Four cushions keep a 5.5 g lithium pouch from rattling in the battery holder of a small indoor aircraft, and one shape should serve all four places, which makes 400,000 a year. The pouch is 17 mm wide, 27 mm long and 7 mm thick, but its front 5 mm is only 4.5 mm thick; two cushions go on the full-thickness top and one on each end face, and the gap to the holder is 1.4 mm at all of them. Two leads, each 1 mm thick, run side by side along one edge of the top and must not be pinched. The pouch swells a little with age, and the cushions must stay on it while it is pushed into the holder by hand.

Foam takes up the gap and still gives when the pouch swells. I cut the pads from self-adhesive foam tape on a steel-rule die, so they stick to the pouch before it goes into the holder.

The tape is 2 mm thick and is squeezed to 1.4 mm, or by 30 %. That holds the pouch and leaves most of the foam's travel for swelling.

The thin front end sets the width: 4 mm fits on a face 4.5 mm high. The leads set the length: 12 mm, centred on the 17 mm top, leaves 2.5 mm at each side, enough for two 1 mm leads next to each other. The corners have a 1 mm radius.

The model, in CadQuery:

```python
"""Cell pad."""

import cadquery as cq

PAD = (12, 4, 2)  # two on top of the cell and one on each end
PAD_R = 1


def make_cell_pad():
    return cq.Workplane("XY").box(*PAD, centered=(True, True, False)).edges("|Z").fillet(PAD_R)


result = make_cell_pad()
```
